This is the lower half of a small walking robot's body; 200 a year, indoors. Datum: middle of its underside, x left, y rear, z up.

- Leg deck: flat against the underside, held by four 2 × 8 tapping screws at x ±21, y 1 and 17, heads bearing at z 2.
- Servo leads: rise through the deck's slot, 32 × 3.6 at y −0.6, and need strain relief.
- Leg plate: two tongues, 8 wide, 1.8 high, at x ±18, y 22.5 to 25.9, slid in from the rear.
- Battery frame: 50.2 × 14, standing at y −11, z 2.
- Circuit board: upright, 58 × 1.6, rear face y 22.5, lower edge z 5.6. Its 7 mm square switch points rearward at z 25, with a 6 mm button.
- Upper shell: 66 square, corners cut 5, seated at z 25. Inner faces x ±31.2, with catches 0.8 deep at z 32.6, y −16.4 to 4.4.

The robot (230 g) is lifted by that shell; the joint must hold 10 N.

At 200 a year I print it in PLA, upright on its floor. The outside follows the upper shell, and its lower edge is bevelled 5 mm at 45°, so it needs no support. Walls are 1.8 mm and the floor 2 mm, as the screw heads ask.

A lip 3 mm high locates the shell with 0.2 mm of play. The holding is left to two arms, 1.9 thick, 20 wide and 22 long, on 45° corbels. Their barbs overlap the shell by 0.7 mm, which strains the arm by 1.5 × 1.9 × 0.7 / 22² = 0.4 %, low enough for bending across the layers.

The battery frame stands in a bay with 0.25 mm of play a side. The bay's rear wall is open for 34 mm, so that fingers reach the two posts behind the wire slot. Leads are tied there, and the posts flare at the top to keep the ties on. The tongue slots are open to the rear. Grooves hold the board's edges, and half of the button's hole lies in the rim.

The part in build123d (millimetres):

```python
"""Base."""

import math
from build123d import *

PLAY = 0.2
POCKET_PLAY = 0.25
LEAD_IN = 0.4
CLEAR = 2.4
BODY, CORNER, WALL, FLOOR = 66, 5, 1.8, 2
BASE_Z = 52.4
BASE_H = 25
BASE_BEVEL = 5
INSIDE = BODY / 2 - WALL
LIP_T, LIP_H = 1.2, 3  # the base's lip inside the upper shell
SNAP_Y, SNAP_W, SNAP_GAP, CATCH = -6, 20, 0.6, 35  # snap arms
BASE_SNAP_T, BASE_SNAP_L, BASE_BARB = 1.9, 22, 0.9  # the robot is lifted by the upper shell, so these carry its weight
SNAP_YS = (SNAP_Y - SNAP_W / 2, SNAP_Y + SNAP_W / 2)
BASE_SNAP_Z = 85
DECK_SCREWS = [(x, y) for x in (-21, 21) for y in (1, 17)]
CABLE_SLOT, CABLE_Y = (32, 3.6), -0.6  # through floor and deck; a servo plug passes it
TIE_X = 9
TIE_POST = (8, 2, 6)
TIE_Y = CABLE_Y + CABLE_SLOT[1] / 2
LEG_BACK = 22.5
TONGUE_X, TONGUE_W = 18, 8  # the back plate's tongues in the floor
BATTERY = (46, 13, 20)
BATTERY_Y = -11
BATTERY_PLAY = 0.5
HOLDER_WALL = 1.6
HOLDER_X = BATTERY[0] / 2 + BATTERY_PLAY + HOLDER_WALL
HOLDER_D = BATTERY[1] + 2 * BATTERY_PLAY
BAY_H, BAY_WALL, BAY_GAP = 16, 1.6, 34
BAY_FRONT, BAY_BACK = BATTERY_Y - HOLDER_D / 2 - POCKET_PLAY, BATTERY_Y + HOLDER_D / 2 + POCKET_PLAY
BOARD_W, BOARD_H, BOARD_T, BOARD_Y, BOARD_Z, GROOVE = 58, 50, 1.6, 22.5, 83, 2
SWITCH_W = 7
BUTTON_HOLE = 7.2
SIDES = (1, -1)


def block(xs, ys, zs, mode=Mode.ADD):
    """A box between two x, two y and two z, in the part being built."""
    corner = [min(v) for v in (xs, ys, zs)]
    add(Solid.make_box(*(max(v) - min(v) for v in (xs, ys, zs)), Plane(corner)), mode=mode)


def octagon(size, corner, inset=0, z=0):
    """A square with cut corners, drawn in by inset."""
    with BuildSketch(Plane.XY.offset(z)) as outline:
        Rectangle(size - 2 * inset, size - 2 * inset)
        chamfer(outline.vertices(), corner - inset * (2 - math.sqrt(2)))
    return outline.sketch


def prism(points, ys):
    """An outline in x and z, drawn through from one y to the other."""
    outline = Wire.make_polygon([(x, min(ys), z) for x, z in points])
    return Solid.extrude(Face(outline), (0, abs(ys[1] - ys[0]), 0))


def barb_nose(high):
    """How far a barb's 30 degree lead-in reaches past its tip."""
    return 0.2 + high * math.sqrt(3)


def barb(side, z, way, height, play=0):
    """A snap barb at a side wall, tip at z: a lead-in toward way (1 up, -1 down), a steep catch behind."""
    root, high = INSIDE - PLAY, height + play
    points = [(root, z - way * (0.2 + high * math.tan(math.radians(CATCH)))), (root + high, z - way * 0.2), (root + high, z + way * 0.2), (root, z + way * barb_nose(high))]
    return prism([(side * x, v) for x, v in points], (SNAP_YS[0] - 4 * play, SNAP_YS[1] + 4 * play))


def board_room(origin_z, mouth, way):
    """The room of the carrier board in a shell whose origin is at origin_z, with a lead-in at the mouth; way is where the groove runs from there."""
    low, high = BOARD_Z - BOARD_H / 2 - origin_z, BOARD_Z + BOARD_H / 2 + PLAY - origin_z
    half, end = BOARD_T / 2 + PLAY, high if way > 0 else low
    side = [(half + LEAD_IN, mouth - way * 4), (half + LEAD_IN, mouth), (half, mouth + way), (half, end)]
    outline = Wire.make_polygon([(-BOARD_W / 2 - PLAY, BOARD_Y - BOARD_T / 2 + y, z) for y, z in side + [(-y, z) for y, z in side[::-1]]])
    return Solid.extrude(Face(outline), (BOARD_W + 2 * PLAY, 0, 0))


lip_out, lip_in = WALL + PLAY, WALL + PLAY + LIP_T
bay_x, tip = HOLDER_X + POCKET_PLAY, BASE_SNAP_Z - BASE_Z
root, end, arm_out, arm_in = tip - BASE_SNAP_L, tip + barb_nose(BASE_BARB), INSIDE - SNAP_GAP, INSIDE - SNAP_GAP - BASE_SNAP_T
with BuildPart() as base:
    loft([octagon(BODY, CORNER, inset, z) for inset, z in ((BASE_BEVEL, 0), (0, BASE_BEVEL), (0, BASE_H))], ruled=True)
    loft([octagon(BODY, CORNER, inset, BASE_H + z) for inset, z in ((lip_out, 0), (lip_out, LIP_H - 0.6), (lip_out + 0.3, LIP_H))], ruled=True)
    room = ((BASE_BEVEL + 0.5, FLOOR), (WALL, BASE_BEVEL + 0.7), (WALL, BASE_H - 3), (lip_in, BASE_H - 1.4), (lip_in, BASE_H + LIP_H))
    loft([octagon(BODY, CORNER, inset, z) for inset, z in room], ruled=True, mode=Mode.SUBTRACT)
    for s in SIDES:
        # snap arm: it stands on a corbel, clear of the wall, and rises through a gap in the lip
        block((s * arm_in, s * INSIDE), (SNAP_YS[0] - 1, SNAP_YS[1] + 1), (root, BASE_H + LIP_H), Mode.SUBTRACT)
        arm = [(arm_in, root), (INSIDE, root - SNAP_GAP - BASE_SNAP_T), (INSIDE, root), (arm_out, root), (arm_out, BASE_H + LIP_H), (INSIDE - PLAY, BASE_H + LIP_H + 1), (INSIDE - PLAY, end), (arm_in, end)]
        add(prism([(s * x, z) for x, z in arm], SNAP_YS))
        add(barb(s, tip, 1, BASE_BARB))
        # post for the cable tie; its top flares, so that the tie stays on
        half, top = TIE_POST[0] / 2, FLOOR + TIE_POST[2]
        flank = [(half, FLOOR), (half, top - 2), (half + 1, top - 1), (half + 1, top)]
        add(prism([(s * TIE_X + x, z) for x, z in flank + [(-x, z) for x, z in flank[::-1]]], (TIE_Y, TIE_Y + TIE_POST[1])))
        # groove for the board's edge
        post = [(BOARD_W / 2 - GROOVE, FLOOR), (BODY / 2 - BASE_BEVEL, FLOOR), (INSIDE, BASE_BEVEL + 0.2), (INSIDE, BASE_H), (BOARD_W / 2 - GROOVE, BASE_H)]
        add(prism([(s * x, z) for x, z in post], (BOARD_Y - BOARD_T - WALL, BOARD_Y + WALL)))
    add(board_room(BASE_Z, BASE_H, -1), mode=Mode.SUBTRACT)
    # battery bay, with a lead-in at its mouth; its rear wall is open in front of the tie posts, for the hand that threads the ties
    with BuildPart() as bay:
        block((-bay_x - BAY_WALL, bay_x + BAY_WALL), (BAY_FRONT - BAY_WALL, BAY_BACK + BAY_WALL), (FLOOR, BAY_H))
        block((-bay_x, bay_x), (BAY_FRONT, BAY_BACK), (FLOOR, BAY_H), Mode.SUBTRACT)
        chamfer(bay.faces().sort_by(Axis.Z)[-1].inner_wires()[0].edges(), LEAD_IN)
        chamfer(bay.edges().filter_by(Axis.Z).sort_by_distance((0, BATTERY_Y, FLOOR))[-4:], 1)
        block((-BAY_GAP / 2, BAY_GAP / 2), (BAY_BACK - LEAD_IN, BAY_BACK + BAY_WALL), (FLOOR, BAY_H), Mode.SUBTRACT)
    # floor: cable slot, screw holes, and slots for the back plate's tongues, which are open to the rear and let air in
    with BuildSketch():
        with Locations((0, CABLE_Y)):
            SlotOverall(*CABLE_SLOT)
        with Locations(*DECK_SCREWS):
            Circle(CLEAR / 2)
        with Locations(*[(s * TONGUE_X, LEG_BACK - PLAY) for s in SIDES]):
            Rectangle(TONGUE_W + 2 * PLAY, BODY / 2 - LEG_BACK, align=(Align.CENTER, Align.MIN))
    extrude(amount=FLOOR, mode=Mode.SUBTRACT)
    # the switch's body passes the lip, its button lies in the seam
    block((-SWITCH_W / 2 - 1, SWITCH_W / 2 + 1), (BODY / 2 - lip_in - 1, INSIDE), (BASE_H - SWITCH_W, BASE_H + LIP_H), Mode.SUBTRACT)
    with Locations(Location((0, BODY / 2, BASE_H), (90, 0, 0))):
        Cylinder(BUTTON_HOLE / 2, 2 * lip_in, mode=Mode.SUBTRACT)

result = base.part
```
